A hand lever on the drone's arm joint clamps with a hook. So that the hook doesn't scrape as it draws tight, it pulls on a roller. That roller is your part.

It turns on a bought composite bush, 12.04 mm outside, 10 inside and 15 long, on a fixed pin. The bush must sit tight in the roller. Two casting cheeks stand 15.7 mm apart, one at each end. The casting behind comes within 10.5 mm of the roller's axis when the pin is set closest to it.

The hook is 7075-T6 aluminium, 15 mm thick, with a hollow flank of 69 mm radius. It presses with up to 5.3 kN, and its contact stress should stay under 900 MPa. The roller makes a fraction of a turn each time the lever moves, in rain and dust. Eight go on each aircraft, 3,200 a year.

Contact with the aluminium hook settles the diameter: the larger the roller, the wider the line it presses. At 18 mm across, 5.3 kN over about 14.4 mm of length gives some 825 MPa, under the 900 allowed. The casting would let it grow little more, since 18 mm leaves 1.5 mm when the pin is set closest.

It is 15 mm long, the same as the bush, and so has 0.7 mm of play between the cheeks and can't jam. The bore is 12 mm H7, which holds the bush with about 0.04 mm of interference. That leaves a steel wall 3 mm thick.

I turn it from 42CrMo4 bar. Tread and bore are cut in one chucking, so they run true to each other. A long chamfer in each end of the bore leads the bush in, and the tread's edges are broken by 0.2 mm so they don't cut the hook. Nickel plating keeps off rust.

The part in FreeCAD (millimetres):

```python
"""Latch roller. Its bore is H7, and the bush is pressed in."""

import FreeCAD as App
import Part
from FreeCAD import Vector

ROLLER_D, ROLLER_BORE, ROLLER_L = 18, 12, 15  # the hook draws on a roller, which turns on the eccentric in a PTFE-lined bush 10 x 12 x 15


def turned(profile):
    """Revolves (radius, z) about Z."""
    points = [Vector(r, 0, z) for r, z in profile]
    face = Part.Face(Part.makePolygon(points + points[:1]))
    return face.revolve(Vector(0, 0, 0), Vector(0, 0, 1), 360)


ROLLER_PROFILE = [(ROLLER_D / 2 - 0.2, ROLLER_L), (ROLLER_D / 2, ROLLER_L - 0.2), (ROLLER_D / 2, 0.2), (ROLLER_D / 2 - 0.2, 0),
                  (ROLLER_BORE / 2 + 0.3, 0), (ROLLER_BORE / 2, 0.8), (ROLLER_BORE / 2, ROLLER_L - 0.8), (ROLLER_BORE / 2 + 0.3, ROLLER_L)]

roller = turned(ROLLER_PROFILE)

result = roller
Part.show(result)
```
